Design the turning core of a car door lock. Measure along its axis from the lock's front face. It turns 45° each way in a 14 mm bore from 9.2 to 33.2 mm; behind that an 8.5 mm hole runs to 41.3 mm. At 41.5 mm it must turn a 2 mm thick lever. Eight wafers cross it, 6 x 0.8 mm, from 11 mm on every 2.2 mm, sprung in alternate directions by coils 1.8 mm across, 4 mm off centre. The key is 8 x 2.8 mm, with a groove 1.5 mm wide and 0.6 mm deep in each side, 1.2 mm off centre, and may be forced with 1.5 N m. The front carries a 0.4 mm sheet cap, 20 mm across and 5 mm deep, that must not turn on it, and a 5.6 x 9 mm shutter on a 1 x 12 mm pin. Rain and salt get in. 100,000 a year.

So many slots and pockets at this volume mean die casting. Zinc fills thin webs and needs only passivating. Two halves parted along the axis form the wafer slots and spring wells, and a slide forms the keyway and the shutter's room.

The body is 13.85 mm, for 0.15 mm of play. The slots narrow to 1.0 mm at the middle, still clear of the 0.8 mm wafers, and leave about 0.8 mm of metal between them at the surface. Two wards run in the key's grooves and hold its height; the sides of the keyway take its torque.

The cap's rim can be rolled in behind the 19.2 mm head, because the neck there is only 17 mm. Two 3 mm notches let it be staked, which keeps its slot in line with the keyway.

The 8 mm tail has flats 5.2 mm apart for the lever. At 1.5 N m it twists with about 35 MPa. A 5 mm groove behind the lever takes an E-clip.

CAD program (FreeCAD, mm):

```python
"""Plug."""

from math import cos, radians, sin, tan
import FreeCAD as App
import Part
from FreeCAD import Vector

LEVER_T = 2
CAP_D = 20
CAP_T = 0.4
CAP_H = 5
LIP_D = 17.6
NOTCH_W = 3
DISC_D = 12
DISC_Z = 0.6
BEAD_Z = 1
KEY_W = 2.8
KEY_H = 8
KEY_PLAY = 0.03
KEY_DRAFT = 0.3
WARD_Y = 1.2
WARD_H = 1.5
WARD_DEPTH = 0.6
NECK_D = 17
NECK_Z = 9
BORE_D = 14
PLUG_Z = 32.5
PLUG_PLAY = 0.15
TAPER = 1.2
STEM_D, STEM_AF, STEM_END, CIRCLIP_D, CIRCLIP_T = 8, 5.2, 46, 5, 0.7  # groove to DIN 6799
CODE, WAFER_Z, WAFER_PITCH, WAFER_W, WAFER_T, THROW = "ACBDBACD", 11, 2.2, 6, 0.8, 1.6
TAB_Y0 = 1.7
WELL_X = 4
WELL_D = 2.2
COIL_L = 7
LEVER_Z = 41.5
FLAP_X = -3.4
FLAP_L = 5.6
FLAP_W = 9
FLAP_T = 0.3
FLAP_SWING = 80
CURL_R = 0.6
FLAP_PIN_D = 1
FLAP_PIN_L = 12
FLAP_LEGS = (3.5, 2.2)
PLUG_D, PLUG_FRONT, PLUG_RIM = BORE_D - PLUG_PLAY, DISC_Z + CAP_T, BEAD_Z + CAP_T
FLAP_Z = PLUG_FRONT + FLAP_T + CURL_R


def slope(angle):
    return tan(radians(angle))


def rounded(corners):
    """A face in the XZ plane through corners (x, z) or (x, z, radius); the last corner is sharp."""
    points = [Vector(c[0], 0, c[1]) for c in corners]
    edges, start = [], points[-1]
    for i, corner in enumerate(corners):
        point = points[i]
        if len(corner) == 2:
            edges.append(Part.LineSegment(start, point).toShape())
            start = point
            continue
        radius = corner[2]
        back = (points[i - 1] - point).normalize()
        ahead = (points[i + 1] - point).normalize()
        half = back.getAngle(ahead) / 2
        first = point + back * (radius / tan(half))
        last = point + ahead * (radius / tan(half))
        middle = point + (back + ahead).normalize() * (radius / sin(half) - radius)
        edges.append(Part.LineSegment(start, first).toShape())
        edges.append(Part.Arc(first, middle, last).toShape())
        start = last
    return Part.Face(Part.Wire(edges))


def turned(profile):
    """A solid of revolution about z, through corners (r, z) or (r, z, radius)."""
    return rounded(profile).revolve(Vector(0, 0, 0), Vector(0, 0, 1), 360)


def peg(x, z, d, y0, y1, taper):
    """A round boss or cored hole along y: d across at y1, wider toward y0."""
    depth = abs(y1 - y0)
    return Part.makeCone(d / 2 + depth * slope(taper), d / 2, depth, Vector(x, y0, z), Vector(0, y1 - y0, 0))


def tapered(w, h, depth, taper):
    """A block along y from the origin, w by h in x and z at its start and narrowing from there."""
    x, z, inset = w / 2, h / 2, depth * slope(taper)
    return Part.makeWedge(-x, 0, -z, inset - z, inset - x, x, depth, z, z - inset, x - inset)


def pair(shape):
    """The shape and its copy half a turn about z away."""
    return Part.makeCompound([shape, shape.rotated(Vector(0, 0, 0), Vector(0, 0, 1), 180)])


def flare(z):
    """What the cast taper adds to the radii of the sleeve's core at z."""
    return (PLUG_Z - z) * slope(TAPER)


def stations():
    """Each wafer's height and turn when flush with the plug, and how far its spring throws it out."""
    heights = [WAFER_Z + k * WAFER_PITCH for k in range(len(CODE))]
    return [(z, 180 * (k % 2), THROW + flare(z)) for k, z in enumerate(heights)]


def wafer_slots():
    """The slots of the wafers, drafted from both sides toward the middle."""
    half = PLUG_D / 2 + 0.5
    side = tapered(WAFER_W + 0.6, WAFER_T + 0.6, half, 1.5).translated(Vector(0, -half, 0))
    slot = side.fuse(side.rotated(Vector(0, 0, 0), Vector(0, 0, 1), 180))
    return Part.makeCompound([slot.translated(Vector(0, 0, z)) for z, _, _ in stations()])


def wafer_wells():
    """The pockets of the wafers' springs."""
    return Part.makeCompound([
        peg(WELL_X, 0, WELL_D - 0.1, PLUG_D, TAB_Y0 + throw - COIL_L, 1)
        .rotated(Vector(0, 0, 0), Vector(0, 0, 1), turn)
        .translated(Vector(0, 0, z))
        for z, turn, throw in stations()
    ])


def key_section(play, z):
    """The blade with play all round, at z; a ward of the plug runs in each of its grooves."""
    x, y = KEY_W / 2 + play, KEY_H / 2 + play
    groove_x, ward = x - WARD_DEPTH, WARD_H / 2 - play
    side = [(x, -y), (x, WARD_Y - ward), (groove_x, WARD_Y - ward),
            (groove_x, WARD_Y + ward), (x, WARD_Y + ward), (x, y)]
    corners = side + [(-px, -py) for px, py in side]
    return Part.makePolygon([Vector(px, py, z) for px, py in corners + corners[:1]])


def keyway():
    """The room of the shutter, with its ledge and the seat of its pin, and the warded keyway behind it."""
    ledge_z, swing = FLAP_Z + FLAP_LEGS[0] + 0.7, radians(FLAP_SWING)
    ledge_x = FLAP_X + (CURL_R + (ledge_z - FLAP_Z) * cos(swing)) / sin(swing) - 0.1
    far, floor = FLAP_X + FLAP_L + 0.5, WAFER_Z + len(CODE) * WAFER_PITCH
    sections = [key_section(KEY_PLAY + (floor - z) * slope(KEY_DRAFT), z) for z in (ledge_z, floor)]
    core = Part.makeLoft(sections, True, True)
    for x0, x1, h, z in ((FLAP_X - 1.15, far, FLAP_W + 0.4, ledge_z), (ledge_x, far - 0.2, FLAP_W + 0.4, FLAP_Z + FLAP_L + 0.4),
                         (FLAP_X - 0.6, FLAP_X + 0.6, FLAP_PIN_L + 0.3, FLAP_Z + FLAP_PIN_D / 2 + 0.1)):
        core = core.fuse(
            tapered(x1 - x0, h, z - PLUG_FRONT, 1)
            .rotated(Vector(0, 0, 0), Vector(1, 0, 0), 90)
            .translated(Vector((x0 + x1) / 2, 0, PLUG_FRONT))
        )
    return core.removeSplitter()


def notches():
    """Two notches in the plug's head; the cap's skirt is staked into them, which keeps its slot in line with the keyway."""
    return pair(Part.makeBox(NOTCH_W, NOTCH_W, CAP_H, Vector(-NOTCH_W / 2, LIP_D / 2 - 0.2, 0)))


def make_plug():
    head, groove = CAP_D / 2 - CAP_T, LEVER_Z + LEVER_T + 0.05
    plug = turned([(0, PLUG_FRONT), (DISC_D / 2 - 0.4, PLUG_FRONT), (DISC_D / 2 + 0.4, PLUG_RIM), (head, PLUG_RIM, 0.5), (head, CAP_H - CAP_T, 0.5), (NECK_D / 2, CAP_H - CAP_T),
                   (NECK_D / 2, NECK_Z), (PLUG_D / 2, NECK_Z), (PLUG_D / 2, PLUG_Z, 0.4), (STEM_D / 2, PLUG_Z + 0.1, 0.4), (STEM_D / 2, groove), (CIRCLIP_D / 2, groove),
                   (CIRCLIP_D / 2, groove + CIRCLIP_T + 0.05), (STEM_D / 2, groove + CIRCLIP_T + 0.05), (STEM_D / 2, STEM_END, 0.5), (0, STEM_END + 0.1)])
    # flats for the lever
    flats = pair(Part.makeBox(STEM_D, 2, STEM_D, Vector(-STEM_D / 2, STEM_AF / 2, LEVER_Z)))
    return plug.cut(flats).cut(wafer_slots()).cut(wafer_wells()).cut(keyway()).cut(notches()).removeSplitter()


result = make_plug()
Part.show(result)
```
